- Supports a 3 mm foam deck over the cargo bay of a small drone, where the deck would otherwise span 300 mm between two walls at y = ±150.
- Two per aircraft, at y = ±50; 400 a year.
- Datum: x aft from the nose, z up from the ground. The deck's underside is a smooth curve through z = 331 at x = 348, 329 at 460, 317 at 601, 301 at 750 and 282 at 890.
- Cross frames, 3 mm thick, have their front faces at x = 348, 601 and 890. The first two may be notched from above; the last may not.
- The cargo tub's top is at z = 310 and reaches aft to x = 580 while it is being taken out.
- Air load on the deck: about 400 Pa.
- Dry inside, but damp air.

Two stringers cut the foam's free width from 300 to 100 mm. Each then carries a strip 100 mm wide over the longest bay, 286 mm: 400 Pa gives 11.4 N, or 0.41 N m.

The curve has to match the deck all along, so I laser-cut the piece from 2 mm birch plywood on edge. A straight sawn strip would have to be sprung into place and would push the foam up. At 8 mm deep the section modulus is 21 mm³ and the stress 19 MPa, which birch plywood carries.

The tub limits the depth. At x = 580 the stringer's lower edge is at z = 311, 1 mm above the tub's top as it slides out. A depth of 10 mm would foul it.

The piece is 542 mm long. It lies in the first two frames' notches and butts against the third frame's front face. It is flat and the same on both edges of the bay, so one drawing serves left and right.

CAD program (OpenSCAD, mm):

```openscad
// Deck stringer. Shortens the foam's span over the cargo bay and behind it.

$fn = 96;

THIN_PLY = 2;
DECK_WALL = 3;
NOSE_Z = 263;
NOSE_R = 16;
CROWN = [[NOSE_R, 90, 38], [130, 38, 18], [500, 18, 9], [1550, 9, 2], [1650, 2, -4.5], [6000, -4.5, -8.5]];  // radius, slope from, slope to
BELLY_Z = 221;
BELOW_BELLY = 180;
FRAME_X = [206, 348, 601, 890, 923];  // front faces; the last two are the main gear's beams
WALL_T = THIN_PLY;  // bay walls, pack ribs, pylon webs and deck stringers
RAIL_DEPTH = 8;

function normal(a) = [-sin(a), cos(a)];

// Where arc i of the crown starts, on the deck's surface.
function arc_start(i) =
    i == 0 ? [0, NOSE_Z]
           : arc_start(i - 1) + CROWN[i - 1][0] * (normal(CROWN[i - 1][2]) - normal(CROWN[i - 1][1]));

// Points of the deck's profile, so far under its surface.
function crown(inset) = [
    for (i = [0 : len(CROWN) - 1])
        let (r = CROWN[i][0], start = CROWN[i][1], end = CROWN[i][2],
             centre = arc_start(i) - r * normal(start))
        for (k = [(i == 0 ? 0 : 1) : $fn])
            centre + (r - inset) * normal(start + (end - start) * k / $fn)
];

module rect(x0, x1, y0, y1) {
    translate([x0, y0]) square([x1 - x0, y1 - y0]);
}

module under_deck(inset) {
    points = crown(inset);
    first = points[0];
    last = points[len(points) - 1];
    polygon(concat(points, [[last[0], BELOW_BELLY], [first[0], BELOW_BELLY]]));
}

module stringer() {
    rotate([90, 0, 0])
        linear_extrude(height = WALL_T, center = true)
            intersection() {
                difference() {
                    under_deck(DECK_WALL);
                    under_deck(DECK_WALL + RAIL_DEPTH);
                }
                rect(FRAME_X[1], FRAME_X[3], BELLY_Z, 400);
            }
}

stringer();
```
